A pawl in a pipe cutter's lever must always lean on the blade's teeth, and this spring presses it there. Both parts share a 4.9 mm pin, the datum: the pawl's legs leave 7.6 mm along the pin, its back edge waits near (4, 12) and must be pushed anticlockwise about the pin, and the teeth can turn it back by up to 55 degrees. The lever's floor, at y = -5.3 from the pin's centre and reaching past x = 8, is there to react against. The torque need only beat the pawl's weight and the grease, because the pawl drags over a tooth after every squeeze; 100,000 are needed a year.

With a pin already there and little room beside it, a torsion spring coiled round the pin needs no seat of its own. It is wound from 0.6 mm spring steel wire and blackened.

Once fitted, the coil's mean diameter is 6 mm, so its inside is 5.4 mm, half a millimetre over the pin. It winds tighter as the pawl turns back: 55 degrees over 5.3 turns takes off 6 × 55 / (5.3 × 360) = 0.17 mm, and the coil stays free. Wound at 0.75 mm pitch it is about 4.4 mm long and fits between the pawl's legs.

The rate is low, 206000 × 0.6⁴ / (10.8 × 6 × 5.3 × 360) = 0.22 N·mm a degree, so the drag on the teeth stays small. A straight 9 mm leg rests on the lever's floor. The other, 14.5 mm long, passes behind the pawl's back edge and runs on beyond it, so it cannot slip off. Two straight legs need no extra bends.

Wound to its fitted shape, the spring would only touch the waiting pawl and press it with nothing. The model therefore draws the free spring, with its upper leg 65 degrees further anticlockwise and a mean diameter of 6 × 5.31 / 5.13 = 6.2 mm. At assembly that leg is turned back and caught behind the pawl's edge. The spring then presses the waiting pawl with 65 × 0.22 = 14 N·mm, ample for a pawl of a few grams. Turned back all the way it gives 120 × 0.22 = 26 N·mm, and the wire sees 32 × 26 / (π × 0.6³) = 1230 MPa, which spring wire this thin, at about 2000 MPa, bears.

The model, in CadQuery:

```python
"""Drive pawl spring, in the free shape to wind; the waiting pawl holds its upper leg 65 degrees further clockwise."""

from math import cos, radians, sin
import cadquery as cq


def polar(r, angle, centre=(0, 0)):
    return centre[0] + r * cos(radians(angle)), centre[1] + r * sin(radians(angle))


COIL_WIRE = 0.6
COIL_R = 3.1  # 3 once fitted
COIL_PITCH = 0.75
COIL_TURNS = 5
COIL_LEGS, COIL_HEADINGS = (9, 14.5), (167, 120)  # the upper leg heads 55 once fitted


def coil_path():
    """The drive pawl spring's centre line: lower leg, coils (wound clockwise), upper leg."""
    turns = COIL_TURNS + (COIL_HEADINGS[0] - COIL_HEADINGS[1]) / 360
    helix = cq.Wire.makeHelix(COIL_PITCH, turns * COIL_PITCH, COIL_R, lefthand=True)
    place = cq.Location((0, 0, -turns * COIL_PITCH / 2), (0, 0, 1), COIL_HEADINGS[0] + 90)
    coils = helix.moved(place).Edges()[0]
    start, end = coils.startPoint(), coils.endPoint()
    lower, upper = (cq.Vector(*polar(length, heading)) for length, heading in zip(COIL_LEGS, COIL_HEADINGS))
    return [cq.Edge.makeLine(start - lower, start), coils, cq.Edge.makeLine(end, end + upper)]


edges = coil_path()
path = cq.Wire.assembleEdges(edges)
spring = (
    cq.Workplane(cq.Plane(origin=edges[0].startPoint(), normal=edges[0].tangentAt(0)))
    .circle(COIL_WIRE / 2)
    .sweep(path, transition="transformed")
)

result = spring
```
